- Four of these posts hold the lower plate and the roof of a small quadcopter's nose 28 mm apart, face to face.
- Each end takes an M3 screw along the post's axis. The screws reach 5 to 6 mm past the plate's face.
- The edge of an upright camera plate comes within 3.8 mm of the post's axis, measured along the craft.
- A recording camera on the roof presses with 6 N, shared by the four posts. Screw tension and crashes load them harder.
- Used outdoors, and taken apart often for repair.
- 8,000 a year.

Screw tension governs here, not the camera's weight. I turn the post from 5 mm round 6061-T6 bar, which is light and takes a clean thread.

Round the M3 thread the wall is 1 mm, an area of 12.6 mm². A screw pulling 1 kN stresses it to about 80 MPa, well below the alloy's yield. At 5 mm across, the post also stands at least 1.3 mm clear of the camera plate.

Each end is threaded 7.5 mm deep, so a 6 mm reach cannot bottom, and drilled to 10 mm to give the tap room. That leaves 8 mm solid in the middle. Both ends are alike, so the post cannot be fitted upside down. The 0.2 mm chamfers take off the burr.

Round bar needs no milling, but it leaves no flats for a spanner. In repair the post has to be gripped by hand or with soft jaws.

The model, in CadQuery:

```python
"""Long standoff."""

import cadquery as cq

POST_D = 5
LONG_POST = 28
POST_THREAD, POST_DRILLED = 7.5, 10
length = LONG_POST

r = POST_D / 2
post = cq.Workplane("XY").circle(r).extrude(length).edges("%CIRCLE").chamfer(0.2)
for end in ("<Z", ">Z"):
    post = (
        post.faces(end)
        .workplane()
        .cboreHole(2.5, 3, POST_THREAD, depth=POST_DRILLED)
    )

result = post
```
